This part carries a food printer's carriage out over the table, held at one end only. Lengths run from its near end, heights from its middle. A lift plate backs it from 16 to 96 mm, with M5 screws at 26 and 86, 10 mm above and below the middle. On the middle line stand two 4 mm dowels, 4 proud, at 21 and 91, and two nuts, 10 across and 7 proud, at 42 and 70. Two M5 screws, 10 mm above and below, fix a tray to the near end. A guide rail needs M5 fixings on the far side, 10 mm below the middle, from 104 to 378; covers need them on top and on the plate's side. A motor 27.7 mm across has its axis at 416. The 0.2 kg carriage hangs on the far side, its nozzles 68 mm from the part's middle; it runs out to 385 and may bend the part by 0.05 mm. A stalled lift pushes up with 125 N at 400. Yearly need: 100.

Fixings are wanted on three sides, so slotted profile saves most of the drilling. I take 20 x 40 V-slot in 6063 on edge, whose slots lie 10 mm above and below the middle. Its second moment is about 4.8 cm⁴. The carriage bends it by about 0.005 mm, and the stalled lift stresses it to 125 x 304 / 2,390 = 16 MPa at the plate's edge. The carriage also twists it. With the weight taken at the nozzles and a torsion constant of about 0.5 cm⁴, they sink by another 2 x 68² x 289 / (26,000 x 5,000) = 0.02 mm, which keeps within the 0.05. A stall there adds about 14 MPa of shear, which the aluminium bears easily.

It is sawn to 400 mm, which leaves 2 mm to the motor. The near end's two cores are tapped M5 for the tray.

Screws in slots don't set an angle, so the dowels do. A hole of 4.02 mm places the beam, and a slot 4.02 wide and 6 long keeps it level while the dowels' spacing may stray. Both are milled in one set-up. The wall there is only 1.8 mm thick, so the dowels locate and the screws carry.

Two 12 mm holes clear the nuts.

The part in CadQuery (millimetres):

```python
"""Beam. The near dowel's hole places it; the far dowel's slot runs along it, and only keeps it level.
Drawn on end: z runs along it from the near end, x points up and y toward the lift plate."""

import cadquery as cq

CELL = 20
SLOT_VEE, SLOT_MOUTH, SLOT_ROOM, SLOT_FLOOR = 9.2, 6.2, 11, 5.6
SLOT_LIP, SLOT_DEPTH = 1.8, 6.1
CORE_D, CORE_TAP, PROFILE_R = 4.2, 16, 1.5  # the core takes M5
DOUBLE = [(-10, 0), (10, 0)]
RAIL_W = 80
RAIL_Y = RAIL_W / 2
WHEEL_TRACK = 28.1
PLATE_T = 6
BEAM_Y = -16
BEAM_L = 400
BEAM_DOWEL_Y, DOWEL_D, DOWEL_L = (5, 75), 4, 10  # dowels, from the lift plate's near edge; they set the beam square to that plate
DOWEL_SEAT, DOWEL_SLOT_L, DOWEL_DEPTH = DOWEL_D + 0.02, 6, DOWEL_L - PLATE_T + 1  # the beam slips onto them with a hole and a slot


def about(middle, size):
    return middle - size / 2, middle + size / 2


def profile(length):
    """V-slot bar of two 20 mm cells: a slot in each free side, a void between neighbours, a core hole in each."""
    face = CELL / 2
    half = [(face, SLOT_VEE / 2), (face - (SLOT_VEE - SLOT_MOUTH) / 2, SLOT_MOUTH / 2), (face - SLOT_LIP, SLOT_MOUTH / 2), (face - SLOT_LIP, SLOT_ROOM / 2),
            (face - SLOT_DEPTH + (SLOT_ROOM - SLOT_FLOOR) / 2, SLOT_ROOM / 2), (face - SLOT_DEPTH, SLOT_FLOOR / 2)]
    slot = cq.Workplane("XY").polyline(half + [(u, -v) for u, v in reversed(half)]).close().extrude(length)

    neck = face - SLOT_ROOM / 2 - SLOT_LIP
    quarter = [(SLOT_DEPTH, SLOT_FLOOR / 2), (neck, SLOT_DEPTH + SLOT_FLOOR / 2 - neck), (neck, face - SLOT_LIP)]
    upper = quarter + [(-u, v) for u, v in reversed(quarter)]
    void = cq.Workplane("XY").polyline(upper + [(-u, -v) for u, v in upper]).close().extrude(length)

    bar = cq.Workplane("XY").rect(2 * CELL, CELL).extrude(length).edges("|Z").fillet(PROFILE_R).cut(void)
    for (x, y), angles in zip(DOUBLE, ((90, 180, 270), (0, 90, 270))):
        for angle in angles:
            bar = bar.cut(slot.rotate((0, 0, 0), (0, 0, 1), angle).translate((x, y, 0)))
    cores = cq.Workplane("XY").pushPoints(DOUBLE).circle(CORE_D / 2).extrude(length)
    return bar.cut(cores)


DOWEL_HOLE_AT, DOWEL_SLOT_AT = [y - BEAM_Y for y in BEAM_DOWEL_Y]

plate_side = cq.Workplane("XZ", origin=(0, CELL / 2, 0))

end_taps = cq.Workplane("XY").pushPoints(DOUBLE).circle(5 / 2).extrude(CORE_TAP)
nut_room = plate_side.pushPoints([(0, y - BEAM_Y) for y in about(RAIL_Y, WHEEL_TRACK)]).circle(12 / 2).extrude(CELL)  # room for the lift plate's nuts
dowel_hole = plate_side.center(0, DOWEL_HOLE_AT).circle(DOWEL_SEAT / 2).extrude(DOWEL_DEPTH)
dowel_slot = plate_side.center(0, DOWEL_SLOT_AT).slot2D(DOWEL_SLOT_L, DOWEL_SEAT, 90).extrude(DOWEL_DEPTH)

result = profile(BEAM_L).cut(end_taps).cut(nut_room).cut(dowel_hole).cut(dowel_slot)
```
